Hot R134a leaves a compressor and must reach the top of the condenser through this line, at up to 25 bar. With x from the cabinet's middle, y from its front and z from the floor, the condenser's copper socket opens backward at (238, 206, 271) and the compressor's at (155, 525, 154), also backward. Both have 4.2 mm bores and are brazed.

The compressor shakes on rubber mounts, and the line must not crack or touch anything. The compressor's body reaches x = 185, and the cabinet's side wall is at x = 329. Cold insulated pipes, 26 mm thick, cross behind y = 612, and one runs forward from there to the compressor at x = 140, z = 214. The finished unit is slid in from behind, so nothing may project beyond the cabinet. Output is 1000 a year.

Both sockets face backward, so the simplest route is a long U: straight back from the condenser, across and down, then forward into the compressor. All three legs lie in one plane, and two 90° bends are enough.

The tube is copper, 4 mm outside with a 0.5 mm wall. It enters each socket by 8 mm with 0.1 mm all round for the brazing filler. Hoop stress at 25 bar is 2.5 × 4/(2 × 0.5) = 10 MPa.

The cross leg lies at y = 570, about 40 mm short of the cold pipes behind it and some 30 mm from the one that runs forward. The long leg at x = 238 passes some 50 mm beside the compressor. A direct link between the sockets would be shorter but stiffer; about 555 mm of thin tube can flex with the rubber mounts instead of loading its joints.

Bends have a 16 mm centre-line radius, four diameters, so the thin wall doesn't flatten. More than 100 mm of straight tube between them leaves room for the bender's clamp.

The model, in CadQuery:

```python
"""Discharge line."""

import cadquery as cq

BASE_Z = 83
BASE_T = 2
GRILLE_Z = 196
ROWS = 6
ROW_PITCH = 30
SOCKET = 8
ROW_Z = [(k - (ROWS - 1) / 2) * ROW_PITCH for k in range(ROWS)]
EVAP_FIN = (60, 3, 140)
COND_FIN = (30, 3, 100)
EVAP_L, COND_L = (pitch * count for _, pitch, count in (EVAP_FIN, COND_FIN))
STUB = 10
TAIL_OUT = 18
TAIL_L = 166
COND_AT = ((EVAP_L - COND_L) / 2, 40, GRILLE_Z)
TAIL_X = EVAP_L / 2 + STUB + TAIL_OUT
COND_END = COND_AT[1] + TAIL_L
TRAY_Z = BASE_Z + BASE_T
COMP_AT = (90, 440, TRAY_Z + 14)
DISCHARGE_PORT = cq.Vector(65, 85, 55)
LINE_R = 16
SMALL_D, SMALL_WALL = 4, 0.5
discharge_end = cq.Vector(*COMP_AT) + DISCHARGE_PORT - cq.Vector(0, SOCKET, 0)
DISCHARGE = [
    cq.Vector(TAIL_X, COND_END - SOCKET, GRILLE_Z + ROW_Z[-1]),
    cq.Vector(TAIL_X, 570, GRILLE_Z + ROW_Z[-1]),
    cq.Vector(discharge_end.x, 570, discharge_end.z),
    discharge_end,
]


def route(points, radius):
    """A U-shaped run: out along Y, square across, and back along Y."""
    start, turn, back, end = points
    across = back - turn
    plane = cq.Plane(origin=start, xDir=across, normal=across.cross(cq.Vector(0, 1, 0)))
    top = turn.y - start.y
    return (
        cq.Workplane(plane)
        .moveTo(0, 0)
        .lineTo(0, top - radius)
        .tangentArcPoint((radius, top), relative=False)
        .lineTo(across.Length - radius, top)
        .tangentArcPoint((across.Length, top - radius), relative=False)
        .lineTo(across.Length, end.y - start.y)
    )


path = route(DISCHARGE, LINE_R)
d = SMALL_D
wall = SMALL_WALL

result = (
    cq.Workplane("XZ", origin=DISCHARGE[0].toTuple())
    .circle(d / 2)
    .circle(d / 2 - wall)
    .sweep(path)
)
```
